Design the spur gear on the innermost of three nested shafts in a robot's forearm. It brings in the drive for the tool's twist.

Along the shaft, zero is the front face of its rear ball bearing (12 × 28 × 8 mm). The shaft is 12 mm up to a shoulder at 20 mm, with a 4 × 4 mm key from 5 to 15 mm. The driving pinion has 40 teeth of module 1.5, lies from 0 to 14 mm, and runs 66 mm away. The bearing's outer ring and the plate round it stand still, flush with zero. The room is 84 mm across.

Torque is 4.8 N m, with reversing peaks of 14.4, at 3,000 rpm in grease. Make it for 300 arms a year.

The centre distance gives 48 teeth, 75 mm over the tips, which leaves 4.5 mm to the room's wall.

The gear is 20 mm long, so bearing and shaft shoulder hold it endways and it needs no nut. A 17 mm boss, 1 mm high, touches only the bearing's inner ring and keeps the teeth off the still plate. The teeth run from 1 to 13 mm, inside the pinion's width. Beyond them a 26 mm hub leaves 5.3 mm of metal over the keyway.

At the peak the teeth carry 14.4 N m / 0.036 m = 400 N in both directions. I use 16MnCr5, hobbed, carburised and ground. The keyway is broached right through, and the 12 mm bore makes a light press on the shaft.

The model, in CadQuery:

```python
"""Twist gear."""

import math
import cadquery as cq

EDGE = 0.5  # chamfer on turned edges
HUB_EDGE = 0.4  # chamfer on the low hub, which is only 1 high

PRESSURE_ANGLE, BACKLASH = 20, 0.06
MODULE, TEETH = 1.5, 48
Z0, Z1, LENGTH = 1, 13, 20  # the teeth lie from Z0 to Z1
BORE = 12
KEY_WIDTH, KEY_HEIGHT, KEY_SUNK = 4, 4, 2.5


def polar(radius, angle):
    return radius * math.cos(math.radians(angle)), radius * math.sin(math.radians(angle))


def involute(radius):
    base = MODULE * TEETH / 2 * math.cos(math.radians(PRESSURE_ANGLE))
    a = math.acos(min(1, base / radius))
    return math.tan(a) - a


def half_tooth(radius):
    """Half the angle that an involute tooth takes at that radius, in degrees."""
    pitch = MODULE * TEETH / 2
    return math.degrees((math.pi * MODULE / 2 - BACKLASH) / 2 / pitch + involute(pitch) - involute(radius))


def tooth_gaps():
    """The gaps of a spur gear that has a tooth on +x."""
    pitch, half = MODULE * TEETH / 2, 180 / TEETH
    root, foot, tip = pitch - 1.25 * MODULE, pitch - 0.9 * MODULE, pitch + 1.1 * MODULE
    round_off = math.degrees(0.2 * MODULE / root)

    def side(r, way, less=0):
        return polar(r, half + way * (half - half_tooth(r) - less))

    gap = (
        cq.Workplane("XY", origin=(0, 0, Z0 - 1))
        .moveTo(*side(foot, 1))
        .threePointArc(side(pitch, 1), side(tip, 1))
        .lineTo(*polar(tip + MODULE, half))
        .lineTo(*side(tip, -1))
        .threePointArc(side(pitch, -1), side(foot, -1))
        .lineTo(*side(root, -1, round_off))
        .lineTo(*side(root, 1, round_off))
        .close()
        .extrude(Z1 - Z0 + 2)
        .val()
    )
    return cq.Compound.makeCompound(
        [gap.rotate((0, 0, 0), (0, 0, 1), 2 * half * k) for k in range(TEETH)]
    )


bore, low_hub, hub = BORE / 2, 17 / 2, 26 / 2
tip = MODULE * (TEETH + 2) / 2

blank = (
    cq.Workplane("XZ")
    .polyline([
        (bore + EDGE, 0),
        (low_hub - HUB_EDGE, 0),
        (low_hub, HUB_EDGE),
        (low_hub, Z0),
        (tip - EDGE, Z0),
        (tip, Z0 + EDGE),
        (tip, Z1 - EDGE),
        (tip - EDGE, Z1),
        (hub, Z1),
        (hub, LENGTH - EDGE),
        (hub - EDGE, LENGTH),
        (bore + EDGE, LENGTH),
        (bore, LENGTH - EDGE),
        (bore, EDGE),
    ])
    .close()
    .revolve(360, (0, 0, 0), (0, 1, 0))
)

# From the axis to the floor of the hub's keyway
key_top = BORE / 2 + KEY_HEIGHT - KEY_SUNK + 0.2
keyway = cq.Workplane("XY").box(key_top, KEY_WIDTH, LENGTH, centered=(False, True, False))

result = blank.cut(tooth_gaps()).cut(keyway)
```
